Two 4 mm leads leave a robot's tilting wrist through the steel trunnion that it turns on. The liner protects them from the steel, without grease.

The trunnion's bore is 33 mm and 28 mm long, with its outer face as datum. A metal sleeve, 28 mm across, comes up inside from the wrist and ends 9 mm below that face. It turns with the leads, ±122°, while the trunnion stands still, and it must not rub. Beyond the face, the leads bend outward and lie in a loose coil that starts 4.5 mm above it.

The liner has to stay put by itself and be replaceable. Its loads are only the leads' own rubbing. 300 a year.

Acetal slides dry and is kind to insulation. At 300 a year it is turned from bar, without a mould.

The bore is turned to 29 mm. Pressed in, it closes by about 0.1 mm, which leaves 0.45 mm all round the turning sleeve. The outside is 33.1 mm, 0.1 mm over the trunnion's bore, so it holds by its press fit and can be pushed out again. Its first millimetre is tapered to start it straight.

It lines the full 28 mm, so the leads meet no steel edge at either end. A collar, 40 mm across and 3 mm high, sets the depth and covers the mouth, and stays 1.5 mm under the coil. Its inner edge is rounded over the whole 3 mm, because the leads bend there; the inner end has a 1.5 mm radius.

The part in CadQuery (millimetres):

```python
"""Trunnion liner."""

import cadquery as cq

LINER_PRESS = 0.1
POCKET_FLOOR = 52
TRUNNION_FLANGE = (80, 5)
TRUNNION_BORE = 33
J5_BEARING_Y = 29
TRUNNION_LINER = (29, TRUNNION_BORE, POCKET_FLOOR + TRUNNION_FLANGE[1] - J5_BEARING_Y, 40, 3)  # bore, seat, its length, collar, its height


def liner_profile(sizes, nose):
    """z = 0 is under the collar; nose: the radius of the inner mouth."""
    hole, seat, length, collar, high = sizes
    r = (seat + LINER_PRESS) / 2
    return (
        cq.Workplane("XZ")
        .moveTo(hole / 2 + nose, -length)
        .lineTo(r - 0.3, -length)
        .lineTo(r, 1 - length)
        .lineTo(r, 0)
        .lineTo(collar / 2, 0)
        .lineTo(collar / 2, high)
        .lineTo(hole / 2 + high, high)
        .tangentArcPoint((hole / 2, 0), relative=False)
        .lineTo(hole / 2, nose - length)
        .tangentArcPoint((hole / 2 + nose, -length), relative=False)
        .close()
    )


liner = liner_profile(TRUNNION_LINER, 1.5).revolve(360, (0, 0, 0), (0, 1, 0))

result = liner
```
